Inside each of two booms, a small forward wing is held by a metal bar that crosses the boom from side to side. The bar needs a seat between two of the boom's frames. Eighty seats a year.

Datum: the aft face of the front frame, on the boom's middle line, at the height of the bar's underside. The rear frame's face is 345 mm aft. The bar is 90 mm wide, with its middle 55 mm aft. It has M10 threads from below at 28 mm ahead of and behind that middle, and 65 mm to each side. Both frames are 3 mm phenolic plate. They have holes 6 mm below the datum: 6.6 mm at ±50, and 8 mm at ±80 for dowels, reamed through frame and seat together once the screws have drawn them up. The boom is 290 mm wide inside.

The bar pushes or pulls with 2.4 kN. Cables must be able to pass from below to above.

The load arrives close to the front frame, so that end takes 2.4 × 290 / 345 = 2.0 kN. A flat plate that spans the frames is enough: 345 × 200 mm, 12 mm thick, cut from 7075-T6.

The thickness comes from the edges. Each end has two M6 threads, which draw the frame up, and two reamed 8 mm holes for dowels, which take the load. These are reamed in one pass with the frame's, after the screws are tight, so that both dowels enter and share the load. Twelve millimetres leaves 2 mm above and below a dowel. In the thin frames a dowel bears 1,000 N / (8 × 3) = 42 MPa, which screws in clearance holes would not share evenly.

Four 11 mm holes take the bar's screws. Bending at the bar is 2.0 kN × 55 mm = 110 N m. Across the row of holes that gives about 26 MPa, so there is metal to spare, and a window of 158 × 80 mm behind the bar lets the cables through.

The model, in CadQuery:

```python
"""Canard shelf."""

import cadquery as cq

INNER_MOTORS = [(520, 2325, 8), (3335, 2300, 0), (7745, 2290, 8)]
PITCH = {3: 0.5, 4: 0.7, 5: 0.8, 6: 1, 8: 1.25, 10: 1.5, 12: 1.75}
CLEAR = {3: 3.4, 4: 4.5, 5: 5.5, 6: 6.6, 8: 9, 10: 11, 12: 13.5}


def drill_depth(d, depth, work):
    """How deep the drill's full diameter goes in a blind hole."""
    return depth + (3 * PITCH[d] if work == "tap" else 0)


def corners_of(x, y):
    return [(-x, -y), (x, -y), (x, y), (-x, y)]


def window(x0, x1, y0, y1, thickness, radius=25):
    return (
        cq.Workplane("XY")
        .center((x0 + x1) / 2, (y0 + y1) / 2)
        .rect(x1 - x0, y1 - y0)
        .extrude(thickness)
        .edges("|Z")
        .fillet(radius)
    )


MOUNT_T = 12
MOTOR_BAY = 212
MOUNT_SCREW_Y = 50
DOWEL_Y = 80
DOWEL = (8, 20)


def end_bores(half_length):
    """In the two edges of a plate that is bonded between two frames: screws draw it up, and dowels take its load."""
    sizes = ((MOUNT_SCREW_Y, 6, 18, "tap"), (DOWEL_Y, DOWEL[0], 20, "ream"))
    bores = cq.Workplane("XY")
    for y, d, depth, work in sizes:
        r = d / 2
        end = drill_depth(d, depth, work)
        corners = [(0, 0), (0, r), (depth, r)]
        core = r
        if work == "tap":
            core = r - PITCH[d] / 2
            corners += [(depth, core), (end, core)]
        corners.append((end + 0.6 * core, 0))
        for v in (-y, y):
            bore = (
                cq.Workplane("XY", origin=(-half_length, v, MOUNT_T / 2))
                .polyline(corners)
                .close()
                .revolve(360, (0, 0, 0), (1, 0, 0))
            )
            bores = bores.add(bore).add(bore.mirror("YZ"))
    return bores.vals()


FRAME_T = 3
TONGUE_X = 790
TONGUE_BOLTS = corners_of(28, 65)
SHELF_END, SHELF_WIDTH = 1080, 200
SHELF_START = INNER_MOTORS[0][0] + MOTOR_BAY + FRAME_T
SHELF_HALF = (SHELF_END - SHELF_START) / 2


def make_canard_shelf():
    """x aft, z up from the middle of the plate's underside, which lies 172.5 mm aft of the brief's datum and 12 mm below it."""
    x = TONGUE_X - SHELF_START - SHELF_HALF
    shelf = (
        cq.Workplane("XY")
        .rect(2 * SHELF_HALF, SHELF_WIDTH)
        .extrude(MOUNT_T)
        .cut(window(x + 100, SHELF_HALF - 32, -40, 40, MOUNT_T))
    )
    bolt_holes = (
        cq.Workplane("XY")
        .pushPoints([(x + u, v) for u, v in TONGUE_BOLTS])
        .circle(CLEAR[10] / 2)
        .extrude(MOUNT_T)
    )
    shelf = shelf.cut(bolt_holes)
    for bore in end_bores(SHELF_HALF):
        shelf = shelf.cut(cq.Workplane(obj=bore))
    return shelf


result = make_canard_shelf()
```
